Wires leave a robot joint along its axis, through the middle of a round circuit board, and must be tied there so that they twist instead of swinging about. Design the holder for that tie.

The axis is the datum, and z = 0 is the board's outer face. The wires come up through an 18 mm hole in the board and form a 9 mm bundle. Its centre must stay within 2 mm of the axis, about 8 mm above the board. The only fixing point is one of the board's M3 screws, 50.5 mm from the axis. Between the two a strip 10 mm wide is free of components. The wires turn up to 180° either way and pull with about 10 N. Rubber tape, 0.6 mm thick, will be wound where the wires lie. Each robot has three, so 1,200 a year.

A strip from the screw to the axis with its end turned up does the job in one piece. I laser cut it from 1.5 mm DC01, which bends without cracking, then tumble it, because sharp edges would cut insulation, and zinc plate it.

The foot is 7 mm wide, inside the free strip, with an 8.4 mm round eye and a 3.4 mm hole at the screw. The tongue stands 3.5 mm short of the axis. With 0.6 mm of tape and half of the 9 mm bundle, the wires' centre comes 1.6 mm past the axis, within the 2 mm allowed.

The tongue is 15 mm high. Its top 3 mm widens to 10 mm, so a tie can't slip off. A pull of 10 N at 8 mm bends the root with 10 × 6.5 = 65 N mm, or 65 / (7 × 1.5² / 6) = 25 MPa. The inside of the bend has a 1.5 mm radius.

The model, in build123d:

```python
"""Large board bracket."""

from dataclasses import dataclass
from build123d import *

CLEAR = {3: 3.4, 4: 4.5, 5: 5.5, 6: 6.6, 8: 9, 10: 11}  # ISO 273, medium


@dataclass(frozen=True)
class Family:
    """What the joints of one motor diameter share. A joint's z runs from the casting's mounting face towards its output."""
    name: str
    stator: tuple  # outside, bore, length of the end turns
    rotor_bore: float
    can: tuple  # motor housing: outside, pilot, circle of the rear screws
    bearing: tuple  # number, bore, outside, width
    shaft: tuple  # bore, driving diameter, across its flats, nose, circlip groove, circlip thickness
    seals: tuple  # outside of the shaft seal, of the nose seal, their width
    brake: tuple  # outside, screw circle
    code_rings: tuple  # outside of the rotor's ring, of the output's
    tube: tuple  # outside, bore
    tube_bearing: tuple  # number, bore, outside, width
    dowel: tuple  # diameter, length
    ledge: float  # of the casting that houses the joint
    web: float  # of the casting that it drives
    board: float

    track = property(lambda f: f.bearing[1] + 3)  # the shaft under its seal, and the shoulders on both sides of the front bearing


@dataclass(frozen=True)
class Stop:
    """The block on a gear's outer ring, whose tooth ends the joint's travel."""
    r: float
    width: float  # of the block, and of the sleeve on its tooth
    tooth: tuple  # across, along its way, height
    groove: tuple  # in the driven casting: circle, width
    dowel: tuple  # diameter, length


@dataclass(frozen=True)
class Gear:
    """A hollow silk-hat strain wave gear with its crossed roller bearing, to catalogue sizes. The cam's hub and flatted H6 bore, the two holding holes,
    the stop's dowel hole and the seal's lead-in are made to order."""
    size: int
    family: Family
    d: float
    spline_d: float
    pitch_d: float
    widths: tuple  # flexspline's brim, bearing's outer ring, circular spline
    outer: tuple  # bolt circle, count, bolt length
    inner: tuple
    bolt: int
    seal: tuple  # of the seam, a thin lip seal made to order: outside, width
    hub: tuple  # output hub: outside, height, bolt circle, bolt, count, bolt length, spigot
    rim: float  # of the output flange, under its bolts
    guide: float = 0  # length of the spigot with its nose, which centres the driven link before dowel and seal meet
    stop: Stop = None
    panels: tuple = ()  # the torque sensor: circle of its spokes and shear panels, a spoke's thickness, the radius at its roots

    ring_top = property(lambda g: FLANGE + g.widths[0] + g.widths[1])
    spline_top = property(lambda g: g.ring_top + 1 + g.widths[2])
    face = property(lambda g: g.spline_top + g.hub[1])
    race_d = property(lambda g: g.spline_d + 2)
    flange_d = property(lambda g: g.spline_d + 3)
    stop_height = property(lambda g: STOP_EAR + g.bolt + 0.5)
    groove_depth = property(lambda g: g.stop.tooth[2] - 0.5)
    cam_seat = property(lambda g: g.ring_top - CAM_HUB)
    cam_top = property(lambda g: g.spline_top - 3)
    hold_seat = property(lambda g: g.ring_top if g.bolt == 3 else FLANGE + HOLD_SEAT)


LARGE = Family("Large", stator=(94, 58, 6), rotor_bore=40, can=(108, 116, 101), bearing=(6805, 25, 37, 7), shaft=(18, 24, 22.5, 22, 21, 1.2), seals=(35, 28, 4),
               brake=(83.5, 76), code_rings=(46, 28), tube=(17, 15), tube_bearing=(6703, 17, 23, 4), dowel=(5, 16), ledge=12, web=14, board=112)
SMALL = Family("Small", stator=(50, 31, 4.5), rotor_bore=22, can=(64, 68, 57), bearing=(6803, 17, 26, 5), shaft=(11, 16, 14.5, 14, 13.4, 1), seals=(26, 20, 3),
               brake=(48, 42), code_rings=(34, 20), tube=(10, 8), tube_bearing=(6700, 10, 15, 4), dowel=(3, 10), ledge=9, web=10, board=67)
SIZE_40 = Gear(40, LARGE, 170, 135, 102, (4, 29, 17), outer=(158, 12, 50), inner=(122, 16, 35), bolt=6, seal=(178, 5), hub=(88, 23, 72, 8, 12, 30, 36), rim=9,
               guide=9, stop=Stop(77, 15, tooth=(12, 22, 16), groove=(154, 16), dowel=(10, 16)), panels=(99, 2, 1.7))
SIZE_32 = Gear(32, LARGE, 142, 110, 81, (3.6, 23.4, 14), outer=(132, 12, 45), inner=(100, 16, 30), bolt=5, seal=(148, 5), hub=(68, 23, 54, 8, 8, 30, 36), rim=9,
               guide=9, stop=Stop(64, 13, tooth=(10, 14, 11), groove=(128, 14), dowel=(8, 14)), panels=(79, 3, 2.2))
SIZE_25 = Gear(25, SMALL, 110, 85, 64, (3.3, 19.7, 10), outer=(102, 12, 40), inner=(77, 16, 25), bolt=4, seal=(118, 4), hub=(58, 12, 48, 5, 8, 20, 36), rim=7, guide=7)
SIZE_20 = Gear(20, SMALL, 90, 70, 51, (3, 17.5, 7.5), outer=(84, 12, 35), inner=(62, 16, 16), bolt=3, seal=(98, 4), hub=(47, 9, 38, 4, 6, 20, 30), rim=4.5,
               guide=7, stop=Stop(41, 8, tooth=(6, 8, 8), groove=(81, 10), dowel=(4, 10)))
FLANGE = 7
HOLD_SEAT = 20
CAM_HUB = 6
STOP_EAR = 5
BRACKET_SHEET = 1.5
BRACKET_WIDTH = 7
BRACKET_HEIGHT = 15
BRACKET_GAP = 3.5
HUB_BRACKETS = {f"Hub bracket {gear.hub[0]}": gear.hub for gear in (SIZE_40, SIZE_32, SIZE_25, SIZE_20)}  # their foot is a ring, the washer of all the hub's bolts
BRACKETS = {"Large board bracket": (LARGE.can[2] / 2, 3), "Small board bracket": (SMALL.can[2] / 2, 3),
            **{name: (hub[2] / 2, hub[3]) for name, hub in HUB_BRACKETS.items()}}  # from its first screw to the joint's axis, screw


def bracket_bend(name):
    """The x at which the bend begins."""
    return BRACKET_GAP + 2 * BRACKET_SHEET - BRACKETS[name][0]


def bracket_foot(name):
    """What lies flat, with the first screw at the origin."""
    reach, screw = BRACKETS[name]
    with BuildSketch() as foot:
        Rectangle(-bracket_bend(name), BRACKET_WIDTH, align=(Align.MAX, Align.CENTER))
        if name in HUB_BRACKETS:
            outside, _, circle, _, count, _, _ = HUB_BRACKETS[name]
            with BuildSketch(), Locations((-reach, 0)):
                Circle(outside / 2)
                Circle(circle - outside / 2, mode=Mode.SUBTRACT)
            with Locations((-reach, 0)), PolarLocations(reach, count):
                Circle(CLEAR[screw] / 2, mode=Mode.SUBTRACT)
        else:
            Circle(CLEAR[screw] / 2 + 2.5)
            Circle(CLEAR[screw] / 2, mode=Mode.SUBTRACT)
    return foot.sketch


name = "Large board bracket"

bend, t = bracket_bend(name), BRACKET_SHEET
with BuildPart() as bracket:
    with BuildSketch(Plane.XZ) as side:
        Polygon((bend + t, 0), (bend + t, t), (bend - t, t), (bend - t, BRACKET_HEIGHT), (bend - 2 * t, BRACKET_HEIGHT), (bend - 2 * t, 0), align=None)
        fillet(side.vertices().sort_by_distance((bend - 2 * t, 0))[0], 2 * t)
        fillet(side.vertices().sort_by_distance((bend - t, t))[0], t)
    extrude(amount=BRACKET_WIDTH / 2, both=True)
    with Locations((bend - 1.5 * t, 0, BRACKET_HEIGHT - 1.5)):
        Box(t, BRACKET_WIDTH + 3, 3)  # keeps the tie on
    extrude(bracket_foot(name), amount=t, dir=(0, 0, 1))

result = bracket.part
```
